An actuator rod works a turbocharger's bypass through a short lever. This pin joins them. Heights are from the lever's upper face.

- Lever: 3 mm stainless plate with a 6.1 mm hole. The pin is fixed in it for good.
- Rod's end link: an eye 5.5 mm thick with an 8.2 mm hole, centred at 3.25 mm. It turns on the pin through 32°.
- The link is adjusted by turning it on its thread, so it must lift off and go back without damage to the pin.
- Rod force, across the pin: 317 N, or 520 N if the valve sticks.
- Close to the hot turbine housing, in road spray, without lubrication.
- 20,000 a year.

The pin is 304 stainless, headed from wire, since plating would wear off under the eye. It is 8 mm across where the link turns, which leaves 0.2 mm play.

Below, it steps to a 6 mm shank as long as the lever is thick. The shoulder sets the height, and the shank's end lies flush underneath, where it is welded. Bending at the step is at most 520 × 3.25 / (π × 6³ / 32) = 80 MPa, well below the yield of 304, about 200.

The eye's top comes at 6 mm. A rolled groove starts at 6.2 mm, 7 mm across and 0.95 mm wide, for a standard E-clip, so the link comes off with a screwdriver. The pin ends at 9.2 mm, which leaves 2 mm of metal above the groove, with a rounded tip to lead the eye on.

The part in FreeCAD (millimetres):

```python
"""Lever pin."""

import FreeCAD as App
import Part
from FreeCAD import Vector

LEVER_Y = 119
LEVER_T = 3
PIN_D, PIN_H, PIN_SHANK_D, CLIP_D, CLIP_T = 8, 9.2, 6, 7, 0.9
ROD_Y = 125.25
EYE_T = 5.5

CLIP_Z = ROD_Y + EYE_T / 2 + 0.2 - LEVER_Y - LEVER_T

pin = Part.makeCylinder(PIN_D / 2, PIN_H)
top_edges = [e for e in pin.Edges if e.CenterOfMass.z > PIN_H - 0.01]
pin = pin.makeFillet(0.5, top_edges)
shank = Part.makeCylinder(PIN_SHANK_D / 2, LEVER_T, Vector(0, 0, -LEVER_T))
pin = pin.fuse(shank)

clip_pos = Vector(0, 0, CLIP_Z)
ring = Part.makeCylinder((PIN_D + 1) / 2, CLIP_T + 0.05, clip_pos).cut(
    Part.makeCylinder(CLIP_D / 2, CLIP_T + 0.05, clip_pos)
)

result = pin.cut(ring).removeSplitter()
Part.show(result)
```
